Sixty a year, one per vehicle: a target that lets a proximity switch count the turns of a lift screw. The controller compares the count with the motor and must notice a difference of 2 mm of lift. The screw has a 5 mm lead and turns at up to 1,200 rpm.

Take the screw's axis and the shoulder at its lower end as datum. Below the 20 mm shoulder the shaft is 17 mm thick, with a key 5 mm wide that stands 1.4 mm proud. A belt pulley follows on the same shaft and is drawn up towards the shoulder by an end screw.

The switch is an inductive M12 type, flush, range 4 mm, up to 1 kHz. It looks down parallel to the axis, 34 mm from it, with its face 1.5 mm above the shoulder-side face of the target. A motor plate can come within 44 mm of the axis.

To see 2 mm of lift the switch needs more than 2.5 pulses a turn. Six notches give one pulse every 0.83 mm, so 2 mm is at least two pulses. At 1,200 rpm that makes 120 pulses a second, far below 1 kHz.

An inductive switch reaches furthest on steel, so the wheel is 3.04 mm mild steel. It is a flat piece and comes off the laser finished, apart from tumbling and zinc.

The diameter is 80 mm, which covers the whole 12 mm switch face at 34 mm radius and stays 4 mm clear of the motor plate. The notches are 17 mm wide and 14 mm deep. They reach in to 26 mm radius, 2 mm past the switch's inner edge, so it sees a full gap. The teeth between them are about as wide as the notches.

The 17.2 mm bore has a 5.2 mm keyway. Pulley and shoulder clamp the wheel between them, so it needs no hub.

CAD program (CadQuery, mm):

```python
"""Pulse wheel. z points up the screw's axis from the face on the pulley; the shoulder is at z = 3.04."""

import cadquery as cq

GAUGE_11 = 3.04
SCREW_END_D = 17
PULSE_D = 80
PULSE_NOTCH = (14, 17)
PULSE_COUNT = 6
KEY_W = 5


def make_pulse_wheel():
    notches = (
        cq.Workplane("XY")
        .polarArray(PULSE_D / 2, 0, 360, PULSE_COUNT)
        .rect(2 * PULSE_NOTCH[0], PULSE_NOTCH[1])
        .extrude(GAUGE_11)
        .edges("|Z")
        .fillet(2)
    )
    key = (
        cq.Workplane("XY")
        .rect(SCREW_END_D / 2 + 2.3, KEY_W + 0.2, centered=(False, True))
        .extrude(GAUGE_11)
    )
    return (
        cq.Workplane("XY")
        .circle(PULSE_D / 2)
        .circle((SCREW_END_D + 0.2) / 2)
        .extrude(GAUGE_11)
        .cut(notches)
        .cut(key)
    )


result = make_pulse_wheel()
```
